Cupboard door for a white bathroom cabinet with a classic, framed look, hinged on its left.

The datum is the lower left corner of its opening, seen from the front.

- Opening: 257 wide, 537 high. The left limit is the cabinet's outer face, where the door may lie flush; the other three sides need gaps of 2 to 4 mm.
- Two bought cup hinges at heights 98 and 439. Each has a 35 mm cup, 12.2 deep, centred 20.5 from the left, and two 3.5 x 13 screws, 48 apart, 26.5 from the left, through a 2.5 mm wing.
- A knob with a 14 mm foot and an M4 x 25 countersunk screw, 10 mm of which must reach into the knob. All knobs in the row are at height 446.5.
- Opens 105 degrees, many times a day, with wet hands.
- 10,000 a year.

The hinge cups and the knob's screw both set the thickness. A cup needs a 12.5 mm bore, so a 15 mm board leaves 2.5 mm behind the face. The same 15 mm lets 10 mm of the M4 screw reach the knob.

The door is MDF, 254 x 531, routed, painted white and bored. It weighs 1.5 kg, so with hinges 341 mm apart its weight pulls each with only about 5 N.

A routed groove makes the frame: a round-bottomed cove 2 mm deep and 10.6 wide, centred 55 mm from each edge. It stays clear of the cups, which reach 38 mm in, and a cloth wipes it clean. Front edges are rounded to 1.5 mm for the paint.

The knob's 4.5 mm hole is 26 mm from the free edge, on the flat border outside the groove, with a countersink behind.

CAD program (FreeCAD, mm):

```python
"""Left door, lying on its face.

The origin is the middle of its back; x runs up the door, y from the hinged edge to the free one, and the front is at z = -15.
The brief's datum, the lower left corner of the opening, is at x = -268.5, y = -127.
"""

import FreeCAD as App
import Part
from FreeCAD import Vector

T = 15
GAP = 3
FRONT_W, DOOR_H = 254, 531
DRAWERS = 3
DRAWER_PITCH = (DOOR_H + GAP) / DRAWERS
DRAWER_H = DRAWER_PITCH - GAP
CORNER_R, EDGE_R = 2, 1.5
COVE_INSET, COVE_R, COVE_DEEP = 55, 8, 2
DOOR_KNOB_IN = 26
CUP_SCREW_L, CUP_SCREW_PILOT = 13, 2.5
CLEAR_HOLE = 4.5
HINGE_INSET = 95
CUP_D = 35
CUP_BORE_DEEP = 12.5
CUP_RIM = 3
CUP_WING = 2.5
CUP_SCREWS = 48
CUP_SCREW_BACK = 6
KNOB_SCREW_HEAD = 9


def pair(apart):
    return (-apart / 2, apart / 2)


def bore(x, y, d, deep):
    return Part.makeCylinder(d / 2, deep, Vector(x, y, -deep))


CUP_Y = CUP_RIM + CUP_D / 2 - FRONT_W / 2
cups = [(x, CUP_Y) for x in pair(DOOR_H - 2 * HINGE_INSET)]
cup_screws = [(x + s, y + CUP_SCREW_BACK) for x, y in cups for s in pair(CUP_SCREWS)]
knob = ((DOOR_H - DRAWER_H) / 2, FRONT_W / 2 - DOOR_KNOB_IN)

door = Part.makeBox(DOOR_H, FRONT_W, T, Vector(-DOOR_H / 2, -FRONT_W / 2, -T))
door = door.makeFillet(CORNER_R, [e for e in door.Edges if e.BoundBox.ZLength > T / 2])
door = door.makeFillet(EDGE_R, [e for e in door.Edges if e.BoundBox.ZMax < -T / 2])

holes = [bore(x, y, CUP_D, CUP_BORE_DEEP) for x, y in cups]
holes += [
    bore(x, y, CUP_SCREW_PILOT, round(CUP_SCREW_L - CUP_WING + 1)) for x, y in cup_screws
]
holes.append(bore(*knob, CLEAR_HOLE, T))
# 90 degree countersink, as deep as its radius
head_r = KNOB_SCREW_HEAD / 2
holes.append(Part.makeCone(0, head_r, head_r, Vector(*knob, -head_r)))
door = door.cut(holes)

a, b, z = DOOR_H / 2 - COVE_INSET, FRONT_W / 2 - COVE_INSET, COVE_DEEP - COVE_R - T
path = Part.makePolygon(
    [Vector(x, y, z) for x, y in [(0, b), (a, b), (a, -b), (-a, -b), (-a, b), (0, b)]]
)
circle = Part.makeCircle(COVE_R)
circle.Placement = App.Placement(
    Vector(0, b, z), App.Rotation(Vector(0, 1, 0), Vector(0, 0, 1), Vector(1, 0, 0))
)
# solid, not Frenet, round corners
cove = path.makePipeShell([Part.Wire([circle])], True, False, 2)

result = door.cut(cove)
Part.show(result)
```
